Inside a robot's cast pedestal, one carrier holds the mains electronics so that they can be assembled on the bench. Datum: shoulder axis x = y = 0, pedestal floor z = 0, y to the rear; mm.

- Floor: M4 threads at (±39, 152), (±27, 154) and (±36, −26). These also hold an earth lug, an earth bar and a mains filter, all on top of the carrier.
- Power board 96 x 104, from x −43 to 53: M3 screws at x −38.5 and 39, y 44 and 138. Brake board 96 x 40: M3 screws at (±39, −1.5) and (±39, 29.5). Both undersides at z 10.
- 24 V supply, 99 long, 82 high and 30 deep, 0.25 kg: upright along the −x side, M3 threads in its back at y 67.5 and 122.5, z 98.
- Room: x ±57, y up to 165, rounded at the front with a radius of 55 about the axis. A motor hangs on the axis down to z 83.
- Lowered in from above. 1,000 a year.

Flat boards and one upright unit call for a floor and a wall, so I laser cut 1.9 mm DC01 and bend it once. Zinc plating keeps the earth contacts conductive.

The floor is 90 mm wide and follows the pedestal from y −49 to 162, with a tapered front. Eight 4.2 mm holes take pressed-in standoffs for the boards, so no loose nuts lie under live parts. Six 4.5 mm holes match the threads in the pedestal. All but one also fix a unit on top, so the carrier needs only one screw of its own.

The wall stands at x −48, from y 40 to 140, and rises 141 mm. It begins behind the brake board, which is wider than the floor. The supply hangs on it above the power board and behind the motor, so supply and board share one piece of floor.

The part in OpenSCAD (millimetres):

```openscad
// Supply chassis.

$fn = 96;
eps = 0.01;

BASE_FLOOR = 9;
SHEET = 1.9;
CLEAR_M3 = 3.4;
CLEAR_M4 = 4.5;
CHASSIS = [[22, -49], [45, -28], [45, 162]];  // right half of the plan
FRONT_R = 8;
REAR_R = 4;
CHASSIS_WALL = [40, 140];
CHASSIS_TOP = 150;
CLINCH_D = 4.2;
POWER_AT = [5, 91];
POWER_HOLES = [for (y = [-47, 47], x = [34, -43.5]) [x, y]];
BRAKE_AT = [0, 14];
BRAKE_HOLES = mirrored([[39, -15.5], [39, 15.5]]);
CHASSIS_STANDOFFS = concat(shifted(POWER_HOLES, POWER_AT), shifted(BRAKE_HOLES, BRAKE_AT));
FILTER_AT = [0, -26];
EAR_SPAN = 72;
EARTH_AT = [-39, 152];
BASE_BAR = [0, 154];
BAR_SPAN = 54;
SUPPLY_SCREWS = [[67.5, 107], [122.5, 107]];
CHASSIS_SCREWS = [[39, 152]];
UNIT_SCREWS = shifted(mirrored([[EAR_SPAN / 2, 0]]), FILTER_AT);
BAR_SCREWS = mirrored([[BAR_SPAN / 2, 0]]);
FLOOR_SCREWS = concat(CHASSIS_SCREWS, UNIT_SCREWS, shifted(BAR_SCREWS, BASE_BAR), [EARTH_AT]);

// The points and their images across x = 0.
function mirrored(points) = [for (p = points, side = [1, -1]) [side * p[0], p[1]]];

function shifted(points, at) = [for (p = points) p + at];

function arc(centre, r, a0, a1, steps = $fn / 4) =
    [for (i = [0:steps]) let (a = a0 + (a1 - a0) * i / steps) centre + r * [cos(a), sin(a)]];

module outline() {
    rear = CHASSIS[2];
    hull() {
        offset(r = FRONT_R) offset(delta = -FRONT_R)
            polygon(concat(CHASSIS, [for (i = [2:-1:0]) [-CHASSIS[i][0], CHASSIS[i][1]]]));
        for (side = [-1, 1])
            translate([side * (rear[0] - REAR_R), rear[1] - REAR_R]) circle(r = REAR_R);
    }
}

// The section of the sheet, bent up square at the left edge of the floor.
module folded(t, radius) {
    edge = -CHASSIS[1][0];
    top = CHASSIS_TOP - BASE_FLOOR;
    bend = [edge, t + radius];
    polygon(concat(
        [[0, 0]],
        arc(bend, radius + t, 270, 180),
        [[edge - radius - t, top], [edge - radius, top]],
        arc(bend, radius, 180, 270),
        [[0, t]]
    ));
}

module round_holes(points, d) {
    for (p = points)
        translate([p[0], p[1], -eps]) cylinder(d = d, h = SHEET + 2 * eps);
}

module upright_holes(points, d, x) {
    for (p = points)
        translate([x - 5, p[0], p[1]]) rotate([0, 90, 0]) cylinder(d = d, h = 10);
}

difference() {
    union() {
        linear_extrude(SHEET) outline();
        translate([0, CHASSIS_WALL[1], 0]) rotate([90, 0, 0])
            linear_extrude(CHASSIS_WALL[1] - CHASSIS_WALL[0]) folded(SHEET, SHEET);
    }
    round_holes(FLOOR_SCREWS, CLEAR_M4);
    round_holes(CHASSIS_STANDOFFS, CLINCH_D);
    upright_holes(shifted(SUPPLY_SCREWS, [0, -BASE_FLOOR]), CLEAR_M3, -CHASSIS[1][0] - 1.5 * SHEET);
}
```
